Pupils steer an underwater vehicle from the pool deck with a box held in both hands. This part is its open-topped body. Positions are from the centre in plan, and heights are down from the lid's underside.

- Lid: 110 x 100 mm with 5 mm corners, held by four 2.9 x 9.5 mm tapping screws on 100 x 90 mm. Its locating lips hang 2 mm down and measure 105.5 x 95.5 mm over their outer faces.
- Circuit board: 84 x 36 x 1.6 mm, centred 4 mm toward the back, underside 11.3 mm down. It takes four of the same screws, on 76 x 28 mm.
- Front wall: a switch with an M6 bush and a socket with an M16 thread, 17 mm to either side of the centre.
- Back wall, at the centre: an M12 cable gland. Its inside nut is 18 mm across flats and must turn freely under the lips.
- Deck at up to 35 °C, with splashes.
- 5,000 a year.

I mould the body in ABS, which is tough enough for a pool deck and takes tapping screws. The walls are 2 mm, with 1 degree of draft.

The gland's nut settles the height of the wall holes. It measures 20.8 mm over its corners and must clear the floor and the 2 mm lips. At 30 mm deep, with the wall holes centred 13 mm below the rim, its corners pass about 0.6 mm under the lips and over 4 mm above the floor.

Posts in the corners take the lid's screws, and four 6 mm bosses hold the board 18.7 mm above the underside. All have 2.3 mm pilot holes, 9 mm deep. They are cored from below as well, which leaves a 2 mm web and spares the bosses thick plastic that would sink. The corner posts keep about 4 mm between the pilot hole and the outside, twice the wall, so slight sink marks may show outside at the upper corners, where nothing has to fit.

The holes in the walls, 6.4, 16.5 and 12.2 mm, are drilled after moulding. The tool then opens straight, without slides.

The part in CadQuery (millimetres):

```python
"""Box. z runs up from its underside, so the lid's underside is at z = 30; the front is toward +y."""

from math import cos, radians, sin, tan
import cadquery as cq

DRAFT = tan(radians(0.6))
BOX_W, BOX_D, BOX_H, BOX_WALL, BOX_R, BOX_DRAFT = 110, 100, 30, 2, 5, 1
BOSS_D = 6
CORING_D = 3.6
PILOT_D = 2.3
PILOT_L = 9
WALL_HOLE_Z, SWITCH_HOLE_D, GLAND_HOLE_D, GX_HOLE_D = 17, 6.4, 12.2, 16.5  # the gland nut's corners pass under the lid's lip
FRONT_X = 17
BOARD_T = 1.6
BOARD_Y = -4
BOARD_SCREWS = 76, 28
LID_SCREWS = BOX_W - 2 * BOX_R, BOX_D - 2 * BOX_R
TOGGLE_CASE = (12.2, 13.2, 9.7)


def turned(*outline):
    """A solid of revolution about z, from (radius, z) corners."""
    return cq.Workplane("XZ").polyline(outline).close().revolve(360, (0, 0), (0, 1))


BOARD_Z = BOX_H - TOGGLE_CASE[2] - BOARD_T
WALL_HOLES = (-FRONT_X, 1, SWITCH_HOLE_D), (FRONT_X, 1, GX_HOLE_D), (0, -1, GLAND_HOLE_D)  # x, front or back, diameter
RIM = cq.Plane((0, 0, BOX_H), (1, 0, 0), (0, 0, -1))  # the box's top, facing down


def box_wall(x, side):
    """The outside of the front (1) or back (-1) wall at a hole; z points out."""
    lean = radians(BOX_DRAFT)
    y = BOX_D / 2 - (BOX_H - WALL_HOLE_Z) * tan(lean)
    return cq.Plane((x, side * y, WALL_HOLE_Z), (-side, 0, 0), (0, side * cos(lean), -sin(lean)))


def core_pin(d, depth):
    """A drafted blind hole of mean diameter d, down from z = 0."""
    taper = depth / 2 * DRAFT
    return turned((0, -depth), (d / 2 - taper, -depth), (d / 2 + taper, 0), (0, 0))


def four(part, spacing, y, z):
    """Copies of a part at the corners of a rectangle centred on (0, y, z)."""
    solid = part.val()
    return (
        cq.Workplane("XY", origin=(0, y, z))
        .rarray(*spacing, 2, 2)
        .eachpoint(lambda loc: solid.moved(loc))
    )


def box_body():
    body = (
        cq.Workplane(RIM)
        .rect(BOX_W - 2 * BOX_R, BOX_D - 2 * BOX_R)
        .offset2D(BOX_R)
        .extrude(BOX_H, taper=BOX_DRAFT)
        .faces("<Z")
        .edges()
        .fillet(BOX_WALL)
    )
    for y, spacing, top in (0, LID_SCREWS, BOX_H), (BOARD_Y, BOARD_SCREWS, BOARD_Z):  # posts and bosses are cored from below
        pin = core_pin(CORING_D, top - PILOT_L - BOX_WALL).rotate((0, 0, 0), (1, 0, 0), 180)
        body = body.cut(four(pin, spacing, y, 0))
    return body


def box_rooms():
    """The inside of the box, between its corner posts and round the board's bosses, and the posts' pilot holes."""
    boss_h, pilot = BOARD_Z - BOX_WALL, core_pin(PILOT_D, PILOT_L)
    posts = (
        cq.Workplane(RIM)
        .rarray(BOX_W, BOX_D, 2, 2)
        .rect(2 * BOX_R, 2 * BOX_R)
        .offset2D(BOSS_D / 2)
        .extrude(BOX_H - BOX_WALL, taper=-BOX_DRAFT)
    )
    room = (
        cq.Workplane(RIM)
        .rect(BOX_W - 2 * BOX_WALL, BOX_D - 2 * BOX_WALL)
        .extrude(BOX_H - BOX_WALL, taper=BOX_DRAFT)
        .cut(posts)
        .faces("<Z")
        .edges()
        .fillet(BOX_WALL / 4)
    )
    boss = turned((0, -boss_h), (BOSS_D / 2 + boss_h * tan(radians(BOX_DRAFT)), -boss_h), (BOSS_D / 2, 0), (0, 0))
    return (
        room.cut(four(boss, BOARD_SCREWS, BOARD_Y, BOARD_Z))
        .union(four(pilot, BOARD_SCREWS, BOARD_Y, BOARD_Z))
        .union(four(pilot, LID_SCREWS, 0, BOX_H))
    )


box = box_body().cut(box_rooms())
for x, side, d in WALL_HOLES:
    box = box.cut(cq.Workplane(box_wall(x, side)).circle(d / 2).extrude(-2 * BOX_WALL))

result = box
```
